This is one long side of the sealed electronics box on a tracked washing robot. Positions are from the box's middle, and down from the lid's underside, in mm.

- The lid rests on its top edge. The end walls butt against its inner face; their outer faces are 550 apart.
- It covers the edge of the floor, whose underside is 134 down. Nothing may hang below 145.
- A 2 mm aluminium frame behind it has 4.1 holes at (±223, 14), (±253, 14), (±85, 121), (±253, 121) and (0, 74), for rivets that grip 4.5 to 6.5 in all.
- M10 bolts pass at (±256, 56), (±224, 48) and (±117, 83).
- A 58 mm motor seal housing passes at (212, 97). The motor centres it, not the wall.
- Each bolt at ±117 carries up to 264 N downward.
- Rain, wash water, sun. The robot is carried by hand, so weight counts.
- 200 a year.

The wall closes the box and spreads bolt loads, while the frame behind it gives the stiffness. A flat sheet is enough.

I take 3 mm phenolic laminate, in an exterior grade whose surface withstands sun and rain; the plain grade would weather. It doesn't corrode, needs no coating and weighs about 0.3 kg; aluminium would weigh nearly twice that. With the 2 mm frame it makes 5 mm, inside the rivets' grip. If a track bolt bore on its hole alone, 264 / (10 × 3) gives only 9 MPa.

The outline is a plain 550 x 135 rectangle, which ends 1 mm below the floor's underside and so hides its edge. Routing and drilling make everything in one setting, without a tool to pay for.

Holes are 4.1 for the rivets and 10.5 for the bolts. The seal housing gets 59 mm, half a millimetre all round, so that the wall never pushes it off the motor's axis. Sealant fills that gap.

CAD program (CadQuery, mm):

```python
"""Left wall. x counts from the box's middle, y upward from the ground; the lid's underside is at y = 175, so the brief's depths are 175 - y."""

import math
import cadquery as cq


def polar(r, degrees, about=(0, 0)):
    return about[0] + r * math.cos(math.radians(degrees)), about[1] + r * math.sin(math.radians(degrees))


def both(*values):
    return sorted({s * v for v in values for s in (-1, 1)})


CLEAR = {2.5: 2.9, 3: 3.4, 4: 4.5, 5: 5.5, 6: 6.6, 8: 8.4, 10: 10.5}
RIVET_HOLE = 4.1
BOX_L = 550
LID_Z = 178
PANEL = 3
BOX_Z, PANEL_GAP = 40, 0.5
WALL_TOP = LID_Z - PANEL  # the lid seats on the walls and laps their edges
RIVET_TOP, RIVET_LOW = 161, 54
SIDE_RIVETS = [(x, RIVET_TOP) for x in both(223, 253)] + [(x, RIVET_LOW) for x in both(85, 253)] + [(0, 101)]
DRIVE_X = 212
WHEEL_Z = 78
TRACK_BOLTS = [(x, 92) for x in both(117)]
HOUSING_D = 58
PIVOT = (256, 119)
LOCK_R = 33
BRACKET_SLOPE = 14

HEAD_STUDS = [(s * x, z) for x, z in (PIVOT, polar(LOCK_R, 180 - BRACKET_SLOPE, PIVOT)) for s in (-1, 1)]
SIDE_HOLES = [(SIDE_RIVETS, RIVET_HOLE), (HEAD_STUDS + TRACK_BOLTS, CLEAR[10])]

part = cq.Workplane("XY").moveTo(0, (BOX_Z + WALL_TOP) / 2).rect(BOX_L, WALL_TOP - BOX_Z)
for points, d in SIDE_HOLES:
    part = part.pushPoints(points).circle(d / 2)
part = part.pushPoints([(DRIVE_X, WHEEL_Z)]).circle(HOUSING_D / 2 + PANEL_GAP)

result = part.extrude(PANEL)
```
